A robot's auger drive is a 74 mm wide aluminium case that hangs between two 6 mm stainless bracket plates. Each plate starts 1 mm from the case, so that it can be slipped in. An M16 bolt runs across all three, and one of these parts on each side carries the load from bolt to plate and closes the gap. The plates have 26.2 mm holes for them. When a stone stalls the auger, the bolt is pulled across with an estimated 30 kN, shared by both sides. The joint works submerged in grit and must come apart for repair; 80 parts are made a year.

If the bolt simply squeezed the brackets onto the case, it would bend them inward by the gap. A bush that passes through the bracket and lands on the case avoids that: the clamping force runs from the bolt's head through bush, case and bush to the nut.

One bush is welded into its bracket. The other slides until the bolt is tight, and so takes up whatever width the welded brackets end up with. At 14 mm long, each crosses the gap and the plate and stands 7 mm out, which leaves room for the weld.

With 15 kN a side, the 26 mm outside presses on the 6 mm plate with 96 MPa. The bore is 16.5 mm, a close fit for M16. It is drilled, chamfered and parted off from 316 bright bar.

The part in CadQuery (millimetres):

```python
"""Lower case bush. One is welded into its bracket; the other slides in its own until the bolt is tight."""

import cadquery as cq

LEAD_IN = 0.5

CASE_BUSH_L = 14
LOWER_CASE_BUSH = (16.5, 26, CASE_BUSH_L)


def make_spacer(bore, outside, length):
    return (
        cq.Workplane("XY")
        .circle(outside / 2)
        .circle(bore / 2)
        .extrude(length)
        .faces("<Z or >Z")
        .edges()
        .chamfer(LEAD_IN)
    )


result = make_spacer(*LOWER_CASE_BUSH)
```
